A servo motor with a 130 mm square flange drives a robot's shoulder reducer; the two don't fit together directly. The motor has a 110 mm pilot, 3 mm high, and four M8 screws on a 145 mm circle. Its input gear ends 86 mm from the motor's flange and must reach 70 mm past the reducer case's outer face. The gear's hub starts 8 mm from the motor's flange and is ground to 50 mm for a seal.

The case offers a 200 mm bore, 9.9 mm deep from that face, and twelve M12 screws on a 260 mm circle; a recess 286 mm across surrounds it. The reducer is full of grease, which must reach neither the motor nor the outside. The motor weighs about 11 kg and peaks at 29 N m. Two hundred are needed a year.

Only 16 mm separate motor and case (86 less 70), so the whole part is a disc. It is 280 mm across, turned from 6061-T6, drilled and anodised.

Sixteen millimetres are too few for the shaft seal and for blind threads, so both use the spigot, which reaches 8 mm into the case's bore. With it the disc is 24 mm thick. The M8 tapping holes end about 19 mm deep, and 5 mm of metal keep the grease in. The seal must sit wholly over the hub: 8 mm to the hub's start, 8 mm of seal and a 3 mm lip make 19 mm. The seat for a 50 x 72 x 8 seal goes down 21 mm and ends on a 3 mm lip.

Outside, an O-ring of 3 mm in the spigot seals against the case. The pilot recess is 5 mm deep for the motor's 3 mm. The M12 heads start 121 mm from the axis, while the motor's corners end near 82 mm, so a socket reaches every screw.

CAD program (FreeCAD, mm):

```python
"""Shoulder adapter."""

import math
import FreeCAD as App
import Part
from FreeCAD import Vector

CLEAR = {3: 3.4, 4: 4.5, 5: 5.5, 6: 6.6, 8: 9, 10: 11, 12: 13.5, 16: 17.5}
PITCH = {3: 0.5, 4: 0.7, 5: 0.8, 6: 1, 8: 1.25, 10: 1.5, 12: 1.75, 16: 2, 24: 3}
ARM_RV = dict(flange=280, case=(260, 12, 12, 15), mouth=200)
SHOULDER_MOTOR = dict(pilot=110, circle=145, screw=8)
ADAPTER_T = 16
SEAL_DEPTH = 21
ADAPTER_THREAD = {8: 14, 12: 23}
SLIP = 0.03
MOTOR_SEAL = (50, 72, 8)


def polar(r, angle):
    return (r * math.cos(math.radians(angle)), r * math.sin(math.radians(angle)))


def circle_of(diameter, count, first=0.0):
    return [polar(diameter / 2, first + 360 * k / count) for k in range(count)]


def pattern(screws):
    """The places of (circle, count, thread, first angle)."""
    return circle_of(screws[0], screws[1], screws[3])


def turned(profile):
    """The solid of a profile [(diameter, z), ...] about z."""
    points = [Vector(d / 2, 0, z) for d, z in profile]
    face = Part.Face(Part.makePolygon(points + points[:1]))
    return face.revolve(Vector(0, 0, 0), Vector(0, 0, 1), 360)


def drill(part, z, places, d, depth):
    """Holes from the level z down into the piece."""
    return part.cut([Part.makeCylinder(d / 2, depth, Vector(x, y, z - depth)) for x, y in places])


def tap(part, z, places, d, depth):
    """Blind threads, with the tap drill's run-on and point."""
    core, end = d - PITCH[d], depth + 3 * PITCH[d]
    shape = turned([(0, 0), (d, 0), (d, -depth), (core, -depth), (core, -end), (0, -end - 0.18 * core)])
    return part.cut([shape.translated(Vector(x, y, z)) for x, y in places])


def adapter_profile(length, motor):
    """z = 0 lies on the reducer's case; the spigot carries an O-ring of 3."""
    mouth, pilot, seal = ARM_RV["mouth"] - SLIP, motor["pilot"], MOTOR_SEAL[1]
    return [(mouth - 2, -8), (mouth, -7), (mouth, -6), (mouth - 4.8, -6), (mouth - 4.8, -2), (mouth, -2), (mouth, 0),
            (ARM_RV["flange"], 0), (ARM_RV["flange"], length),
            (pilot + 1, length), (pilot, length - 0.5), (pilot, length - 5), (seal + 2, length - 5), (seal, length - 6),
            (seal, length - SEAL_DEPTH), (60, length - SEAL_DEPTH), (60, -8)]


def adapter(length, motor):
    p = turned(adapter_profile(length, motor))
    p = drill(p, length, pattern(ARM_RV["case"]), CLEAR[12], length)
    return tap(p, length, circle_of(motor["circle"], 4, 45), motor["screw"], ADAPTER_THREAD[motor["screw"]])


result = adapter(ADAPTER_T, SHOULDER_MOTOR)
Part.show(result)
```
